Inside a slotted cylinder, air pushes two piston ends; outside, a carriage must follow. Design the link between them. Datum: bore axis, x out through the slot, z up.

- Bore 25 mm, slot 4.2 mm wide, barrel face at x 21.
- Piston ends push on two end faces 105 mm apart. Each enters with a 17.9 mm shank, 16.5 mm long, cross-pinned (3 mm) 13.3 mm in.
- An inner sealing band, 7.9 mm wide, is bent inwards and passes at x 4.1 to 8.5. A steel band, 8 mm wide, is lifted to x 25.6. Both need room to bend from 18 mm off mid-length outwards.
- The carriage has a notch 55 mm long, open up to z 22.5. Two pads, 6.6 mm across, push along the bore at x 29, z 17.5.
- A plastic band guide in each end parts the bands; its barb snaps in 12.5 mm off mid-length, at x 24.5. Two wear strips, 1.1 mm wide, slide on the barrel face at z ±6.2. An M3 screw at x 30.8 holds a scraper on each end.

Peak thrust is 340 N either way. 4,000 a year.

Core, web and outer block keep one section along the bore, so the driver is extruded in 6061-T6 with both band tunnels already in it. Milling then adds the end bores and pockets.

The core is 23.4 mm across and stays clear of the bore. End bores of 18 × 17 mm take the piston ends' shanks, so thrust passes through the end faces and not the pins.

The web is 3.4 mm thick, with 0.4 mm free on each side in the slot. Pockets from both ends leave it 36 mm long, which gives the bands room to bend. The pads push 17.5 mm above it, so 340 N twists it with 340 × 17.5 / (36 × 3.4² / 3) ≈ 43 MPa of shear.

The inner tunnel runs from x 3 to 8.8, the outer from 24.5 to 27.5. Above the block a tongue rises to z 21.5. It is cut back to 54 mm, so it enters the notch with 0.5 mm free at each end and gives the pads a full face.

The model, in FreeCAD:

```python
"""Driver."""

import math
import FreeCAD as App
import Part
from FreeCAD import Vector

M3 = (3, 0.5, 2.5)
POINT = 140  # drill point angle
CARRIAGE_L = 105
END = CARRIAGE_L / 2
FRONT = 35  # outer face of driver and carriage
BLOCK_X, BLOCK_W, BLOCK_BEVEL = 21.8, 16, 1.5
CORE_D, CORE_BORE, CORE_SEAT = 23.4, 18, 17
WEB_T, WEB_END, WEB_IN, WEB_OUT, WEB_R = 3.4, 18, 8.8, 24.5, 1
TUNNEL_W, TUNNEL_IN, TUNNEL_X = 8.8, 3, 27.5
POCKET_FROM, POCKET_TO = 9, 23.5  # centres of the band pockets' round ends
TONGUE_X, TONGUE_L, TONGUE_TOP = 24, 54, 21.5
FACE_HOLES = (12.5, 40)
DIMPLE = 1  # takes the band guide's barb
WEAR_Z, WEAR_W, WEAR_DEEP = 6.2, 1.4, 1.6
SCRAPER_SCREW_X = 30.8
SCRAPER_THREAD = 6.5
PIN_D = 3
PIN_Z = -13.3


def facing(at, way):
    """A place whose Z points along way."""
    return App.Placement(Vector(*at), App.Rotation(Vector(0, 0, 1), Vector(*way)))


def placed(shape, place):
    """A copy of the shape at a place."""
    return shape.transformed(place.toMatrix())


def strip(u0, u1, width, at=0):
    """A bar along Y from the middle to END, from x = u0 to u1, centred on z = at."""
    return Part.makeBox(u1 - u0, END, width, Vector(u0, 0, at - width / 2))


def turned(profile):
    """A solid of revolution about Z from (radius, z) corners."""
    points = [Vector(r, 0, z) for r, z in profile]
    face = Part.Face(Part.makePolygon(points + points[:1]))
    return face.revolve(Vector(0, 0, 0), Vector(0, 0, 1), 360)


def tip(d):
    """Height of a drill's point."""
    return d / 2 / math.tan(math.radians(POINT / 2))


def drilled(d, depth):
    """A blind hole down from z = 0."""
    return turned([(0, 0), (d / 2, 0), (d / 2, -depth), (0, -depth - tip(d))])


def pilot_depth(thread, depth):
    return depth + 2 * thread[1]


def tapped(thread, depth, sink=None, pilot=None):
    """A countersunk, tapped hole down from z = 0."""
    major, _, drill = thread
    sink, pilot = sink or major + 0.6, pilot or pilot_depth(thread, depth)
    return turned([(0, 0), (sink / 2, 0), (major / 2, (major - sink) / 2), (major / 2, -depth),
                   (drill / 2, -depth), (drill / 2, -pilot), (0, -pilot - tip(drill))])


def driver_bar():
    """Half the driver's length, from the middle to END."""
    half = BLOCK_W / 2
    core = Part.makeCylinder(CORE_D / 2, END, Vector(0, 0, 0), Vector(0, 1, 0))
    corners = [(BLOCK_X, -half), (FRONT - BLOCK_BEVEL, -half), (FRONT, BLOCK_BEVEL - half), (FRONT, TONGUE_TOP),
               (TONGUE_X, TONGUE_TOP), (TONGUE_X, half), (BLOCK_X, half), (BLOCK_X, -half)]
    block = Part.Face(Part.makePolygon([Vector(x, 0, z) for x, z in corners])).extrude(Vector(0, END, 0))
    bar = core.multiFuse([strip(0, FRONT, WEB_T), block]).removeSplitter()
    bar = bar.makeFillet(WEB_R, [e for e in bar.Edges
                                 if math.isclose(abs(e.CenterOfMass.z), WEB_T / 2, abs_tol=0.01)
                                 and math.isclose(e.CenterOfMass.y, END / 2, abs_tol=0.01)])
    # tunnels for the inner band and the cover band
    inner = strip(TUNNEL_IN, WEB_IN, TUNNEL_W - 0.4)
    inner = inner.makeFillet(1, [e for e in inner.Edges if math.isclose(e.Length, END, abs_tol=0.01)])
    bar = bar.cut(inner)
    bar = bar.cut(strip(WEB_OUT, TUNNEL_X, TUNNEL_W))
    for z in (WEAR_Z, -WEAR_Z):
        bar = bar.cut(strip(BLOCK_X, BLOCK_X + WEAR_DEEP, WEAR_W, z))
    return bar


driver = driver_bar()

# room for both bands to part
r = TUNNEL_W / 2
pocket = Part.Wire([
    Part.LineSegment(Vector(POCKET_FROM, END, -r), Vector(POCKET_TO, END, -r)).toShape(),
    Part.Arc(Vector(POCKET_TO, END, -r), Vector(POCKET_TO + r, END, 0), Vector(POCKET_TO, END, r)).toShape(),
    Part.LineSegment(Vector(POCKET_TO, END, r), Vector(POCKET_FROM, END, r)).toShape(),
    Part.Arc(Vector(POCKET_FROM, END, r), Vector(POCKET_FROM - r, END, 0), Vector(POCKET_FROM, END, -r)).toShape(),
])
driver = driver.cut(Part.Face(pocket).extrude(Vector(0, WEB_END - END, 0)))

driver = driver.cut(Part.makeBox(FRONT - BLOCK_X, END - TONGUE_L / 2, TONGUE_TOP,
                                 Vector(BLOCK_X, TONGUE_L / 2, BLOCK_W / 2)))

bore = turned([(0, 0), (CORE_BORE / 2 + 0.3, 0), (CORE_BORE / 2, -0.3), (CORE_BORE / 2, -CORE_SEAT), (0, -CORE_SEAT)])
driver = driver.cut(placed(bore, facing((0, END, 0), (0, 1, 0))))
driver = driver.cut(placed(tapped(M3, SCRAPER_THREAD), facing((SCRAPER_SCREW_X, END, 0), (0, 1, 0))))
driver = driver.cut(Part.makeCylinder(PIN_D / 2, 2 * CORE_D, Vector(0, END + PIN_Z, -CORE_D)))

for y in FACE_HOLES:
    driver = driver.cut(Part.makeCylinder(M3[0] / 2, FRONT - TUNNEL_X, Vector(FRONT, y, 0), Vector(-1, 0, 0)))
driver = driver.cut(placed(drilled(M3[2], FRONT - WEB_OUT + DIMPLE), facing((FRONT, FACE_HOLES[0], 0), (1, 0, 0))))

driver = driver.removeSplitter()
driver = driver.fuse(driver.mirror(Vector(0, 0, 0), Vector(0, 1, 0))).removeSplitter()

result = driver
Part.show(result)
```
